Seven steel plates split and cool the arc in each pole of our 25 kA breaker. We need the insulating holder that keeps them apart and drops into the case with them: three a breaker, 600,000 a year.

Heights are from the panel, lengths from the breaker's middle toward the supply end.

The plates are 14.4 mm wide and 1.5 mm thick, and lie from 19 to 40.1 mm. The first is centred at height 17, the rest follow every 3.4 mm. A contact arm 3 mm thick enters from the load end and swings up through their notches. A copper strap 12 mm wide lies below them, up to height 14, and continues out at the supply end.

The chamber is 17.8 mm wide at its floor, height 3, and runs from 15.9 mm to a fibre baffle at 40.3 mm. A wall of the cover comes down to height 42 between 26.5 and 28.5 mm. Gas must rise behind that wall, and as little as possible may pass under it to the mechanism.

The holder must space the plates, let arm and strap in, and steer the gas. It is injection moulded in flame-retardant, glass-filled polyamide, which insulates and stays stiff in thin walls.

It is an upturned U, open below to stand over the strap and open at the load end for the arm. The passage is 13 mm wide at the supply end. Seven pairs of grooves, 1 mm deep, hold the plates by their edges and leave 1.9 mm of air between them. Behind the grooves 1.2 mm of wall remains.

The grooves open toward the supply end, so the plates slide in and one straight core forms the whole inside. Draft narrows each groove from 2.05 mm at its mouth to about 1.6 mm at its closed end: easy to enter, yet snug on a 1.5 mm plate. The baffle then keeps the plates in.

The roof, 1.8 mm thick, ends at 29 mm. It lies under the whole cover wall with about 0.2 mm of gap, and leaves the gas an open way up behind it.

The part in FreeCAD (millimetres):

```python
"""Chute holder."""

import math

import FreeCAD as App
import Part
from FreeCAD import Vector

DRAFT = 0.6
FLOOR = 3
BULKHEAD_Y = (26.5, 28.5)
CHUTE_Y, CHUTE_X, CHUTE_Z, CHUTE_BORE, CHUTE_WALL, ROOF_END = (16, 40.2), 8.7, 41.9, 13, 1.8, BULKHEAD_Y[1] + 0.5
PLATE_Y, PLATE_W, PLATE_T, PLATE_Z = (19, 40.1), 14.4, 1.5, [17 + 3.4 * i for i in range(7)]


def prism(xs, zs, start, end):
    """A block from y = start forward to y = end; it narrows by the draft on the way."""
    inset = (start - end) * math.tan(math.radians(DRAFT))
    return Part.makeWedge(
        xs[0] + inset, end, zs[0] + inset, zs[0], xs[0],
        xs[1] - inset, start, zs[1] - inset, zs[1], xs[1],
    )


def about(centre, width):
    return centre - width / 2, centre + width / 2


front, back = CHUTE_Y
holder = prism(about(0, 2 * CHUTE_X), (FLOOR, CHUTE_Z), back, front)
holder = holder.cut(prism(about(0, CHUTE_BORE), (0, CHUTE_Z - CHUTE_WALL), back, front))
holder = holder.cut(prism(about(0, CHUTE_BORE), about(CHUTE_Z, 8), back, ROOF_END))  # open behind the bulkhead
for z in PLATE_Z:
    holder = holder.cut(prism(about(0, PLATE_W + 0.6), about(z, PLATE_T + 0.55), back, PLATE_Y[0] - 0.1))

result = holder.removeSplitter()
Part.show(result)
```
